A cover is wanted for the electronics at the back of a robot joint. People work beside it and will bump into it, so no screw may show and a knock must go into the housing, not the board.

z is the joint's axis, with x towards the side port. The housing's mouth lies on a plane through z = 61 that rises 22° towards +x. Seen along z it is round, with a radius of 70.3 mm at +x and 76.8 mm at -x, and its wall is 6 mm thick. A gasket holds the cover 2 mm off it.

Four M3 threaded posts end at z = 101.1, on a Ø96 circle at 45° to x. The Ø116 board that they stand on lies at z = 66, and its leads arch up to z = 105 on the +x side.

Splashed coolant, 0 to 50 °C. Two per arm, 2,000 a year.

Two thousand a year of one closed, coloured shape justify a mould, and ABS takes knocks well. I injection mould it with a 2.4 mm wall.

The cap starts round at the mouth and tapers into a rounded square, 129 mm across, at its top. All of it draws along z. The top is at z = 111, which leaves about 3 mm over the highest leads.

Four bosses end 0.2 mm above the posts, with 2.5 mm of plastic under the washer of each M3 screw. The heads sit below a recess 0.5 mm deep, where a stuck-on panel hides them and keeps coolant out of their holes. I ask the panel's designer for 101 mm across, which leaves 2 mm to glue outside each hole; at 96 mm the holes would show at its corners.

The posts stand on the board, so they shouldn't take a side blow. Twelve ribs at the rim reach about 3 mm into the housing's mouth, and their outer faces stand 0.3 mm off its wall there. A cast wall isn't true enough for that, so I ask the housing's designer to leave 1 mm of stock inside the mouth and mill it back to the drawn edge, parallel to z and 5 mm deep. In the mould these faces are cut 0.2 mm shy, and brought out to size after the first shots. I also ask the gasket's designer to take 1.5 mm off its inner edge, which the cap's wall doesn't press, or the ribs would catch the foam on the +x side.

The cap must also be free to slide on the posts. In plain Ø3.4 holes the screws would have only 0.2 mm of play, and a push would bend the posts by at least 0.1 mm before a rib bore on the wall. Wider holes alone won't do it, because a tight screw clamps its boss to the post. Each screw tightens on a steel sleeve instead, Ø4 outside, Ø3.2 inside and 2.7 mm long, with a Ø7 washer under the head. Only the gasket then presses the cap against the washers, and in screw holes of Ø5.6 and counterbores of Ø8.8 it can slide 0.8 mm. It needs that in the cold: at 0 °C the ABS has shrunk 0.1 mm further off the wall, and a push towards +x, where no rib lies head-on, travels 0.45 mm before two ribs bear. Shrinkage and the sleeves' own play take up to 0.2 mm of the 0.8 mm, so the ribs still bear first. The ribs are 1.4 mm thick at the tip, with 0.6° of draft, and are tied to the cap's wall above the seam.

The model, in CadQuery:

```python
"""Large cap."""

import math
import cadquery as cq

BELLY_AT = -10  # the barrel is widest here
SQUARENESS = 2.6  # of a cap's top: 2 would be a circle
CAP_WALL = 2.4
PANEL_THICK = 0.5
GASKET_GAP = 2
TAB_ANGLES = (30, *range(45, 330, 30), 330)  # the cap's ribs, which pass a knock on to the housing's mouth
TAB_THICK, TAB_DEPTH, TAB_PLAY = 1.4, 3.5, 0.3  # play: at the housing's mouth, which is milled inside for it
PILLAR_ANGLES = (45, 135, 225, 315)  # posts of board and cap
BOSS_PLAY = 0.2  # between post and boss: each cap screw clamps a sleeve, and the cap can slide round it
CAN_TOP = 26
MOUNT_HEIGHT = 16.5
BOARD_THICK = 1.6


class Large:
    """A joint size. Its frame: z along the axis from output to cap, x out of the side port, the origin where they cross."""

    r, belly, taper = 75, 78, 8
    seam, slant = 61, 22
    top, crown, top_half, panel_half = 111, 6, 64.5, 51
    wall, tab_width = 6, 4
    brake_height = 22
    pillar_r, long_standoff = 48, 35

    slope = math.tan(math.radians(slant))
    seam_top = seam + slope * r
    brake_top = CAN_TOP + brake_height
    board_at = brake_top + MOUNT_HEIGHT
    board_top = board_at + BOARD_THICK
    boss_foot = board_top + long_standoff + BOSS_PLAY
    cap_seat = boss_foot + 2.5


def polar(r, angle, z=0):
    return cq.Vector(r * math.cos(math.radians(angle)), r * math.sin(math.radians(angle)), z)


def circle_angles(count):
    return [k * 360 / count for k in range(count)]


def at_pillars(j, shape):
    """Copies of a shape on the axes of the posts."""
    return cq.Workplane("XY").pushPoints([polar(j.pillar_r, a) for a in PILLAR_ANGLES]).eachpoint(shape)


def loop(points):
    edge = cq.Edge.makeSpline(points, periodic=True, parameters=list(range(len(points) + 1)))
    return cq.Wire.assembleEdges([edge])


def rounded_square(half, angle):
    """Radius of a rounded square at that angle."""
    p = polar(1, angle)
    return half / (abs(p.x) ** SQUARENESS + abs(p.y) ** SQUARENESS) ** (1 / SQUARENESS)


def square_loop(half, z):
    return loop([polar(rounded_square(half, a), a, z) for a in circle_angles(40)])


def barrel_r(j, z):
    """Radius of the barrel above its belly."""
    return j.belly - j.taper * ((z - BELLY_AT) / (j.seam_top - BELLY_AT)) ** 2


def seam_r(j, angle, wall=0):
    """Radius of the barrel, or of what lies that far inside it, where the cap's slanted seam crosses it."""
    r = j.r
    for _ in range(4):
        r = barrel_r(j, j.seam + j.slope * polar(r, angle).x) - wall
    return r


def cap_r(j, angle, t):
    """Radius of a cap's side, from its seam (t = 0) to its rounded square (t = 1)."""
    r = seam_r(j, angle)
    return r + (rounded_square(j.top_half, angle) - r) * (0.6 * t + 0.4 * t * t)


def cap_z(j, x, t):
    foot = j.seam + GASKET_GAP / math.cos(math.radians(j.slant)) + j.slope * x
    return (1 - t) * foot + t * (j.top - j.crown)


def skin(wires):
    """The curved faces of a loft, without its flat ends."""
    return [f for f in cq.Solid.makeLoft(wires).Faces() if f.geomType() != "PLANE"]


def cap_body(j, wall=0):
    """The solid cap; with wall, the room inside it."""
    sides = []
    for t in (-0.04 if wall else 0, 0.25, 0.5, 0.75, 1):
        plan = [polar(cap_r(j, a, t) - wall, a) for a in circle_angles(40)]
        sides.append(loop([cq.Vector(p.x, p.y, cap_z(j, p.x, t) - wall * max(t, 0)) for p in plan]))
    edge, inner, rise = j.top_half - wall, j.panel_half + 1.5, j.crown - (PANEL_THICK if wall else 0)
    crown = [square_loop(edge + (inner - edge) * f, j.top - j.crown - wall + rise * (1 - (1 - f) ** 2)) for f in (1 / 3, 2 / 3, 1)]
    faces = [
        cq.Face.makeFromWires(sides[0]),
        *skin(sides),
        *skin([sides[-1], *crown]),
        cq.Face.makeFromWires(crown[-1]),
    ]
    return cq.Workplane(obj=cq.Solid.makeSolid(cq.Shell.makeShell(faces)).fix())


def cap_tab(j, angle, web):
    """A tab that reaches into the housing's mouth, or the web that ties it to the cap's wall."""
    r = seam_r(j, angle)
    outer = seam_r(j, angle, j.wall) - TAB_PLAY  # of the tab's face, level with the housing's mouth
    foot = cap_z(j, polar(outer, angle).x, 0) - TAB_DEPTH - GASKET_GAP
    step = max(cap_z(j, polar(at, angle).x, 0) for at in (r, outer - j.tab_width)) + 0.5

    def slab(z, r1):
        draft = (z - foot) * math.tan(math.radians(0.6))
        half, r0 = TAB_THICK / 2 + draft, outer - j.tab_width - draft
        corners = [(r0, -half, z), (r1, -half, z), (r1, half, z), (r0, half, z)]
        return cq.Wire.makePolygon([cq.Vector(*c) for c in corners], close=True)

    ends = [slab(step, r + 5), slab(j.top, r + 5)] if web else [slab(foot, outer - 0.25), slab(step, outer - 0.25 + 0.075 * (step - foot))]
    return cq.Solid.makeLoft(ends, True).rotate(cq.Vector(0, 0, 0), cq.Vector(0, 0, 1), angle)


def cap_tabs(j, web):
    return cq.Workplane("XY").newObject([cap_tab(j, a, web) for a in TAB_ANGLES])


def cap_room(j):
    """The inside of a cap, less its screw bosses and webs."""
    boss = cq.Solid.makeCone(5.8, 6.1, j.top - j.boss_foot, cq.Vector(0, 0, j.boss_foot))
    return cap_body(j, CAP_WALL).cut(at_pillars(j, boss)).cut(cap_tabs(j, web=True))


def cap_outside(j):
    """The solid cap with the panel's recess and the screw holes under it."""
    recess = cq.Solid.makeLoft([square_loop(j.panel_half, j.top - PANEL_THICK), square_loop(j.panel_half + 0.1, j.top + 1)], True)
    # Free of the screw's sleeve (4 outside) and washer (7) by 0.8 or more
    screw_hole = (
        cq.Workplane("XZ")
        .polyline([(0, j.boss_foot), (2.8, j.boss_foot), (2.85, j.cap_seat), (4.4, j.cap_seat), (4.55, j.top), (0, j.top)])
        .close()
        .revolve(360, (0, 0, 0), (0, 1, 0))
    )
    return cap_body(j).cut(cq.Workplane(obj=recess)).cut(at_pillars(j, screw_hole.val()))


def make_cap(j):
    return cap_outside(j).cut(cap_room(j)).union(cap_tabs(j, web=False))


result = make_cap(Large)
```
